- Covers one end of a wound stator core and guides each coil's wire over its tooth.
- Datum: core's end face z = 0, motor axis.
- Core: 45 mm bore, twelve teeth 7 mm wide, slots between them out to radius 37.8.
- Around it: a steel ring of 80 H7 bore. A shield's rim, radii 38.4 to 40, comes down to z = 2.5.
- Slot linings, 0.25 mm thick, stand out to z = 3 on both sides of each tooth; the wire must not bear on their ends.
- Coils: 0.85 mm wire wound under tension between radii 25.8 and 35. Slot wedges later slide in along the slots and must pass freely.
- Nothing may stand above z = 10.
- 480 V, 155 °C, resin soaked.
- 10,000 a year, two per motor.

Wire tension, 155 °C and twelve identical guides point to a moulding in PPS-GF40. A 1.5 mm plate covers the steel. It is 79.7 mm across, so it centres in the ring, and it stays 1 mm below the shield's rim. Its 45.3 mm bore keeps it back from the rotor's space.

Over each tooth stands a crown 4 mm high. Its top carries the wire 1 mm above the ends of the linings, but that alone doesn't keep the wire off them: with a crown no wider than the tooth, the linings' outer edges would stand about 0.3 mm outside it, and the taut wire would bend over those edges. So the crown has a lip over the lining on each side, 0.4 mm beyond the tooth, from z = 3.2 to the top, between radii 26 and 35, with R0.7 top corners. It holds the wire just over 0.1 mm outside the lining, and starts clear of the wedges. Below the lips the crown's sides are straight, so that the mould's half on the flat side draws out through the slots. The halves part at the lips' lower edges, which must be free of flash, as the wire passes there. Fences 1.2 mm thick at both ends of the crown keep the turns between radii 25.8 and 35. The inner one is 7 mm high and the outer 9 mm, where the coil builds up thicker. Both are no wider than the tooth, so the wedges can pass.

The crowns are cored from the flat side to walls of about 1.4 mm, near the plate's own thickness, so they don't sink. A flat on the rim keeps the gate's stub inside the ring.

CAD program (CadQuery, mm):

```python
"""End insulator."""

import math
import cadquery as cq

CORE_DRAFT = 2
SLOTS = 12
BORE_D, TOOTH_W = 45, 7
SHOE_R, SLOT_BACK, SLOT_MOUTH, SLOT_R = 24, 36.5, 2.5, 0.8
LINER_CUFF = 3
CAP_T, CAP_D, CAP_BORE, GATE_FLAT = 1.5, 79.7, 45.3, 0.8
CROWN_R, CROWN_WALL = 1, 1.4
CROWN_H = LINER_CUFF + CROWN_R
FENCE_T, FENCE_H = 1.2, (7, 9)  # inner and outer
LIP_W, LIP_GAP, LIP_R, LIP_FROM = 0.4, 0.2, 0.7, 26  # lips over the linings: beyond the tooth, above the linings' ends, top corners, inner end
COIL_FROM = 25.8
COIL_TO = 35


def turned(point, angle):
    c, s = math.cos(math.radians(angle)), math.sin(math.radians(angle))
    return (point[0] * c - point[1] * s, point[0] * s + point[1] * c)


def lean(height, angle):
    return height * math.tan(math.radians(angle))


HALF_PITCH = 180 / SLOTS


def outline(corners):
    """A closed sketch through corners (u, v) or (u, v, radius)."""
    points = [c[:2] for c in corners]
    shape = cq.Sketch().polygon(points + points[:1])
    for c in corners:
        if len(c) > 2:
            shape = shape.reset().vertices(cq.selectors.NearestToPointSelector((c[0], c[1], 0))).fillet(c[2])
    return shape.reset()


def slot_side(inset, shoe_x):
    """Corners of a slot's wall, inset from the steel, from shoe_x up one tooth to the middle of the slot, which lies along +x."""
    half, c, s = TOOTH_W / 2 + inset, math.cos(math.radians(HALF_PITCH)), math.sin(math.radians(HALF_PITCH))
    return [turned(((shoe_x - half * s) / c, half), -HALF_PITCH), turned((SLOT_BACK - inset, half), -HALF_PITCH), ((SLOT_BACK - inset) / c, 0)]


def mirrored(side):
    """The same corners beyond the x axis, in the opposite order."""
    return [(c[0], -c[1], *c[2:]) for c in reversed(side)]


def slot_corners():
    """A slot along +x, with its mouth run on into the bore."""
    shoe, back, middle = slot_side(0, SHOE_R)
    side = [(BORE_D / 2 - 1, -SLOT_MOUTH / 2), (SHOE_R, -SLOT_MOUTH / 2, 0.3), (*shoe, 0.3), (*back, SLOT_R)]
    return side + [(*middle, SLOT_R)] + mirrored(side)


def around(body, start=0):
    """Copies of a body, one per slot, turned about the z axis."""
    return cq.Workplane("XY").polarArray(0, start, 360, SLOTS).eachpoint(body.val())


def crown_pockets():
    """What is cored out of the crowns from the side that lies on the steel."""
    section = cq.Sketch().rect(COIL_TO - COIL_FROM, TOOTH_W - 2 * CROWN_WALL).vertices().fillet(CROWN_R).reset()
    pocket = cq.Workplane("XY").placeSketch(section).extrude(CROWN_H - CAP_T, taper=CORE_DRAFT)
    return around(pocket.translate(((COIL_FROM + COIL_TO) / 2, 0, 0)))


# covers the teeth, and centres in the steel ring round the core's end
insulator = (
    cq.Workplane("XY")
    .circle(CAP_D / 2)
    .circle(CAP_BORE / 2)
    .extrude(CAP_T)
    .moveTo(CAP_D / 2, 0)  # a flat sinks the gate's stub
    .rect(2 * GATE_FLAT, CAP_D)
    .cutBlind(CAP_T)
)
slot = cq.Workplane("XY").placeSketch(outline(slot_corners())).extrude(CAP_T)
insulator = insulator.cut(around(slot, HALF_PITCH))

side = [(TOOTH_W / 2, CAP_T), (TOOTH_W / 2 - lean(CROWN_H - CAP_T, 1), CROWN_H, CROWN_R)]  # the crown's top lies 1 above the linings' ends
tooth = (
    cq.Workplane("YZ", origin=(COIL_FROM - FENCE_T / 2, 0, 0))
    .placeSketch(outline(side + [(-c[0], *c[1:]) for c in reversed(side)]))
    .extrude(COIL_TO - COIL_FROM + FENCE_T)
)
under, edge = LINER_CUFF + LIP_GAP, TOOTH_W / 2 + LIP_W
lip = [(TOOTH_W / 2, CAP_T), (TOOTH_W / 2, under), (edge, under), (edge, CROWN_H, LIP_R)]  # keeps the wire off the linings; straight below, to draw through the slots
tooth = tooth.union(
    cq.Workplane("YZ", origin=(LIP_FROM, 0, 0))
    .placeSketch(outline(lip + [(-c[0], *c[1:]) for c in reversed(lip)]))
    .extrude(COIL_TO - LIP_FROM)
)
for x, high in zip((COIL_FROM - FENCE_T / 2, COIL_TO + FENCE_T / 2), FENCE_H):  # fences keep the turns on the tooth, and the wedge's way free
    tooth = tooth.union(cq.Workplane("XY", origin=(x, 0, CAP_T)).rect(FENCE_T, TOOTH_W).extrude(high - CAP_T, taper=1))

insulator = insulator.union(around(tooth)).cut(crown_pockets())

result = insulator
```
